A motor unit that moves a patient's arm plugs into its support by this piece. One end stays for good in the unit's aluminium case, in a pocket 12 × 16 mm with 3 mm corners, 18 mm deep. A 4 mm cross hole runs through the case parallel to the 16 mm side, 9 mm in from the mouth and 1 mm off centre toward the joint. A gear wheel of 20 mm radius turns inside; its axis, which is the joint's, runs parallel to the 16 mm side and lies 33 mm beyond the pocket's mouth and 12.5 mm to one side.

The other end drops by hand into a socket 12 × 17 mm and 36.5 mm deep, whose last 9.5 mm have 4 mm corners. It stands in line with the pocket, its 17 mm side parallel to the pocket's 16 mm side. An M6 cone-point screw meets a 17 mm-spaced face 31 mm down, from either side. Case and socket stay 9 mm apart. In this gap, from 0.5 to 3 mm off the case, the unit's cover closes round the post with a 20.6 mm hole. The load is 46 N m about the joint axis with 30 N m across it and 60 N m of twist. Make 600 a year.

All of the arm's load passes through a section of about 12 × 16 mm, so the post is 42CrMo4, turned from 20 mm bar and milled flat at both ends.

The case end is 12.03 × 16.03 mm, a press fit, and 17.5 mm long with a 4 mm pin hole. Its inner corner would foul the gear wheel, so it is cut on a slant that passes 0.75 mm clear. At the shoulder 46 and 30 N m give about 177 MPa, and the twist adds 117 MPa of shear: some 270 MPa together, far below the steel's yield.

The plug end is 11.9 × 16.9 mm, for 0.1 mm of play, and 36 mm long, so it never touches the socket's floor. The collar takes the height instead. Its last 9.5 mm have 4 mm corners like the socket.

A 90 degree dimple, 5.6 mm wide, lies on both broad-spaced faces, so the screw finds one whichever way round the unit stands.

CAD program (CadQuery, mm):

```python
"""Post. Its collar rests on the socket's mouth at z = 0; the case end points up from the pocket's mouth at z = 9, and the gear wheel lies toward -x.
CASE_END, COLLAR_END, POST_X and POST_PIN are measured from the joint axis."""

import cadquery as cq

BOX_TUBE = (15, 20, 1.5, 2)
BOX_W, BOX_D, BOX_WALL, _ = BOX_TUBE
SOCKET_DEEP, SOCKET_CORNER, SOCKET_SQUARE = 36.5, 4, 27  # the post's socket is milled with these corners, and a blind broach squares them so deep
WING_DOWN = 31
DIMPLE_D = 5.6
POST_PLAY = 0.1
CASE_END = -33
POST_X, COLLAR_D, POST_L, POST_SQUARE = 12.5, 20, SOCKET_DEEP - 0.5, SOCKET_SQUARE - 0.5
POST_SEAT, POST_SPIGOT, POST_TIGHT = (12, 16, 3), 17.5, 0.03  # the spigot's pocket: width, height, corner
POST_SLANT = [(-POST_SEAT[0] / 2 - 1, POST_SPIGOT - 5.4), (2, POST_SPIGOT)]  # clears the wheel
POST_PIN = (11.5, -24)
POST_PIN_D = 4
COLLAR_END = -42
FLAT_W, FLAT_H = BOX_W - 2 * BOX_WALL - POST_PLAY, BOX_D - 2 * BOX_WALL - POST_PLAY  # of the posts
COLLAR_L = CASE_END - COLLAR_END
POST_GROOVE = (2.2, 3.2)
POST_PROFILE = [(0, -POST_L), (5.4, -POST_L), (COLLAR_D / 2, 1.5 - POST_L), (COLLAR_D / 2, POST_GROOVE[0]), *[(COLLAR_D / 2 - 0.5, z) for z in POST_GROOVE], (COLLAR_D / 2, POST_GROOVE[1]),
                (COLLAR_D / 2, COLLAR_L + POST_SPIGOT - 1.5), (5.4, COLLAR_L + POST_SPIGOT), (0, COLLAR_L + POST_SPIGOT)]


def flats(w, h, start, length, r=0):
    """The waste around a rectangle with corners r, milled off a round piece from a shoulder at z = start."""
    plane = cq.Workplane("XY", origin=(0, 0, start))
    bar = plane.rect(w, h).extrude(length)
    if r:
        bar = bar.edges("|Z").fillet(r)
    return plane.circle(w + h).extrude(length).cut(bar)


(x0, z0), (x1, z1) = POST_SLANT
slant = (
    cq.Workplane("XZ")
    .polyline([(x0, COLLAR_L + z0), (x1, COLLAR_L + z1), (x0, COLLAR_L + z1)])
    .close()
    .extrude(COLLAR_D, both=True)
)
pin_hole = (
    cq.Workplane("XZ", origin=(POST_PIN[0] - POST_X, 0, POST_PIN[1] - COLLAR_END))
    .circle(POST_PIN_D / 2)
    .extrude(POST_SEAT[1], both=True)
)

# countersunk blind hole with a drill point, in both broad ends of the flats
r, depth = 2.5 / 2, 2.5
dimple = (
    cq.Workplane("XY", origin=(0, 0, -WING_DOWN))
    .polyline([
        (0, FLAT_H / 2),
        (DIMPLE_D / 2, FLAT_H / 2),
        (r, FLAT_H / 2 - (DIMPLE_D / 2 - r)),
        (r, FLAT_H / 2 - depth),
        (0, FLAT_H / 2 - depth - 0.6 * r),
    ])
    .close()
    .revolve(360, (0, 0), (0, 1))
)

post = (
    cq.Workplane("XZ")
    .polyline(POST_PROFILE)
    .close()
    .revolve(360, (0, 0), (0, 1))
    .cut(flats(FLAT_W, FLAT_H, 0, -POST_L))
    .cut(flats(FLAT_W, FLAT_H, -POST_SQUARE, -POST_L, SOCKET_CORNER))
    .cut(flats(POST_SEAT[0] + POST_TIGHT, POST_SEAT[1] + POST_TIGHT, COLLAR_L, POST_SPIGOT, POST_SEAT[2]))
    .cut(slant)
    .cut(pin_hole)
    .cut(dimple)
    .cut(dimple.mirror("XZ"))
)

result = post
```
